Three gripper jaws are kept in step by one ring that turns 54° about the gripper's axis and works a link to each jaw. Datum: that axis, the ring's underside and the first crank pin at 0°.

- Bearing: a bronze bush of 27.97 mm outside diameter, bonded in. Its 31 mm flange carries the ring from below.
- Crank pins: three hardened pins, 4 m6 × 8 mm, on a radius of 18 mm, 120° apart, held by the ring.
- Links turn on these pins from 5.05 mm up.
- A 3 mm tail hangs from each jaw at the ring's height. With the jaws shut, the tails stand at radius 18 mm, 36° past each crank pin.
- The ring turns in a well of 49.5 mm diameter.
- Worst load, with one jaw blocked: 870 N on one pin, 12 N m in all. 300 a year.

One blocked jaw puts 870 N on a single 4 mm pin, so the pins need a firm seat in strong steel. I turn the ring from 42CrMo4 and blacken it.

It is 5 mm thick, which just clears the links, and 44 mm across. With a 28 mm bore the pins stand midway in the rim, with 2 mm of steel inside and outside each hole. The holes are reamed to 3.99 mm, so the pins are held by their press alone.

The jaws' tails would run into the rim as the jaws shut. Three scallops of 11 mm diameter, 40° past the pins, let them in with about 0.3 mm to spare, and 2 mm of steel remains between scallop and bore. The circular edges have 0.3 mm chamfers, which also help the bush in.

The part in build123d (millimetres):

```python
"""Ring."""

from math import cos, radians, sin, tan
from build123d import *

ARMS = (0, 120, 240)
DRILL_POINT = 140
LEAD_IN = 0.3
DOWEL_GRIP = 0.02
CRANK_R = 18
PIN_D = 4
PIVOT_D = PIN_D + 0.01
RING_D, RING_BORE, RING_T = 44, 28, 5
SCALLOP_D, SCALLOP_R, SCALLOP_ANGLE = 11, 21.5, 40  # room for the jaw pins' tails when shut


def polar(r, angle):
    return r * cos(radians(angle)), r * sin(radians(angle))


def point_length(d):
    return d / 2 / tan(radians(DRILL_POINT / 2))


def from_above(points, z):
    return Locations(*[Pos(x, y, z) for x, y in points])


class Drilled(BasePartObject):
    """A hole along -z in steps of (diameter, depth), with a 90 degree mouth and the drill's point."""

    def __init__(self, *steps, mouth=0, point=True):
        first = steps[0][0]
        rim, top = [(0, 0), (max(mouth, first) / 2, 0)], max(mouth - first, 0) / 2
        for d, depth in steps:
            rim += [(d / 2, top), (d / 2, depth)]
            top = depth
        rim.append((0, top + point * point_length(steps[-1][0])))
        section = Face(Wire.make_polygon([(r, 0, -z) for r, z in dict.fromkeys(rim)]))
        super().__init__(Solid.revolve(section, 360, Axis.Z), mode=Mode.SUBTRACT)


with BuildPart() as ring:
    with BuildSketch():
        Circle(RING_D / 2)
        Circle(RING_BORE / 2, mode=Mode.SUBTRACT)
    extrude(amount=RING_T)
    chamfer(ring.edges().filter_by(GeomType.CIRCLE), LEAD_IN)
    with from_above([polar(CRANK_R, a) for a in ARMS], RING_T):
        Drilled((PIVOT_D - DOWEL_GRIP, RING_T), mouth=PIN_D + 2 * LEAD_IN)
    with PolarLocations(SCALLOP_R, 3, SCALLOP_ANGLE):
        Hole(SCALLOP_D / 2)

result = ring.part
```
